This is the female contact of a plug-in connector between battery modules. It carries 25 A, and is mated only a few times in its life but must keep its grip for years in between.

Heights are from the underside of the connector's flange:
- It is pressed from below into a plastic bore, 5.87 mm at the flange and tapering to 5.5 mm at 21.5 mm up, where a lip closes the bore down to 4.3 mm.
- Pin: 4 mm, entering from above. Its full diameter reaches 6.7 or 8.7 mm below the lip, and its point at most 10.7 mm.
- Resin, 4 mm deep, is later poured under the flange. It must hold the contact against the pin's push and must not enter it.
- A 6 mm2 wire is soldered on below.

90,000 a year; -15 to 50 °C outdoors.

The contact must be spring and conductor in one, so it is beryllium copper, silver plated. It is round throughout and is turned from bar, 33 long.

The upper end is 5 across, free in the tapered bore. Two crossed slits, 0.6 wide and 9 deep, part it into four fingers. Its mouth is bored to 3.7, so a 4 mm pin spreads each finger by 0.15. I expect about 6 N from each, to be measured. Only the first 1.5 has that bore; behind it the bore widens to 4.15. The pin is thus gripped at the fingers' ends, where they are springiest. The bore is 12.5 deep, past the longest point at 10.7.

A collar 5.9 across and 3 long is the press fit in the flange. Below it the body drops to 4.8, which leaves a shoulder for the resin to back. Solid metal parts the bore from the solder cup, 3.6 wide and 7 deep, so no resin gets in.

The model, in CadQuery:

```python
"""Power socket. Each finger presses the pin with 6 N. Here z is 0 at the mouth, 21.5 above the underside of the connector's flange, and points up."""

import cadquery as cq

BARREL_D, FINGERS_D = 5.9, 5
BORE_D, BORE_DEPTH = 3.7, 12.5
SLIT, SPLIT = 0.6, 9
WIRE_D, CUP_D = 3.6, 4.8
BAND_L, RELIEF_D, RELIEF_RAMP = 1.5, 4.15, 1  # a power socket touches its pin by a band at its mouth
CUP_L = 7
SOCKET_CONTACT_L = 33
NOSE_H = 23
NOSE_LIP = 1.5
GRIP_L = 3


def turned(profile):
    """A round piece from its outline (radius, z), which runs from end to end."""
    return (
        cq.Workplane("XZ")
        .polyline([(0, profile[0][1]), *profile, (0, profile[-1][1])])
        .close()
        .revolve(360, (0, 0, 0), (0, 1, 0))
    )


shoulder_z = NOSE_LIP - NOSE_H
socket_profile = [
    (FINGERS_D / 2, 0),
    (FINGERS_D / 2, shoulder_z + GRIP_L + 1),
    (BARREL_D / 2, shoulder_z + GRIP_L),
    (BARREL_D / 2, shoulder_z),
    (CUP_D / 2, shoulder_z),
    (CUP_D / 2, -SOCKET_CONTACT_L),
]

POWER_BORE = [
    (BORE_D / 2, 0),
    (BORE_D / 2, -BAND_L),
    (RELIEF_D / 2, -BAND_L - RELIEF_RAMP),
    (RELIEF_D / 2, -BORE_DEPTH),
]

wire_cup = cq.Workplane("XY", origin=(0, 0, -SOCKET_CONTACT_L)).circle(WIRE_D / 2).extrude(CUP_L)
contact = turned(socket_profile).cut(turned(POWER_BORE)).cut(wire_cup)

for w, h in ((BARREL_D, SLIT), (SLIT, BARREL_D)):
    contact = contact.cut(cq.Workplane("XY").rect(w, h).extrude(-SPLIT))

result = contact
```
